One moving arm closes each pole of a 200 A breaker. It turns on a 4 mm pin in a moulded holder, whose slot narrows from 6.8 to 6.2 mm. From the pin's axis, with the contacts closed:

- A contact tip, 6 × 10 × 2 mm, is brazed on 36 mm ahead. Its working face is 18 mm below the axis.
- A copper braid's end, 12 mm high, is brazed on 18 mm behind, level with the axis.
- A spring of 8.3 mm bore presses down with 100 N, 12 mm ahead and 6 mm above. The arm must centre it.
- The holder's roof is 7.6 mm above the axis, to 13 mm behind it. It must stop the arm after 2.5° of wipe.

The arm swings through notches in steel arc plates, 13 mm wide at 31 mm ahead and 8 mm at 47 mm. Allow at most 3.5 A/mm² at 200 A. Two go in each breaker: 120,000 a year.

Copper carries the current from braid to tip in one piece, blanked from 6 mm plate. That thickness suits the holder's slot and the tip's width. The arm stays bare for brazing.

The pin hole is the weakest section. With 14 mm of height there, (14 − 4.1) × 6 = 59 mm² remains, or 200 / 59 = 3.4 A/mm². The hole is drilled, because at 4.1 mm it is narrower than the plate is thick.

- **Nose:** it drops to 16 mm below the axis, so a 2 mm tip meets its partner at 18 mm. It ends 42 mm ahead, inside the arc plates' notches.
- **Spring seat:** a nub 5 mm wide measures 7.8 mm across its corners and centres the 8.3 mm spring bore. The spring gives 100 × 12 / 36 = 33 N at the tip.
- **Tail:** its top edge is 7 mm above the axis. The roof stops it after 0.6 mm of rise at 13 mm, which is 2.5°.

CAD program (build123d, mm):

```python
"""Contact arm."""

from build123d import *

PIN_D = 4
CU = 3
FLOOR = CU
STRAP_Z = FLOOR + CU
PIVOT_Z = 26
ARM_T, ARM_H, ARM_REACH, ARM_TAIL = 6, 14, 36, 18
DOWEL_HOLE = PIN_D + 0.1
TIP_L, TIP_T = 10, 2
CONTACT_SEAT = (12, 6)


def arm_blank():
    h, nose, front, (y, z) = ARM_H / 2, STRAP_Z + 2 * TIP_T - PIVOT_Z, ARM_REACH + TIP_L / 2 + 1, CONTACT_SEAT
    with BuildPart() as arm:
        with BuildSketch():
            Polygon((-ARM_TAIL, -h), (front - 20, -h), (front - TIP_L - 2, nose), (front, nose), (front, nose + 10), (front - 18, z),
                    (h - 1, z), (h - 4, h), (-ARM_TAIL, h), align=None)
            with Locations((y, z)):
                RectangleRounded(5, 9, 2)  # centres the contact spring
            fillet([v for v in vertices() if v.X > front / 2 or v.X < 0], 1)
        extrude(amount=ARM_T / 2, both=True)
    return arm.part


with BuildPart() as arm:
    add(arm_blank())
    Hole(DOWEL_HOLE / 2)

result = arm.part
```
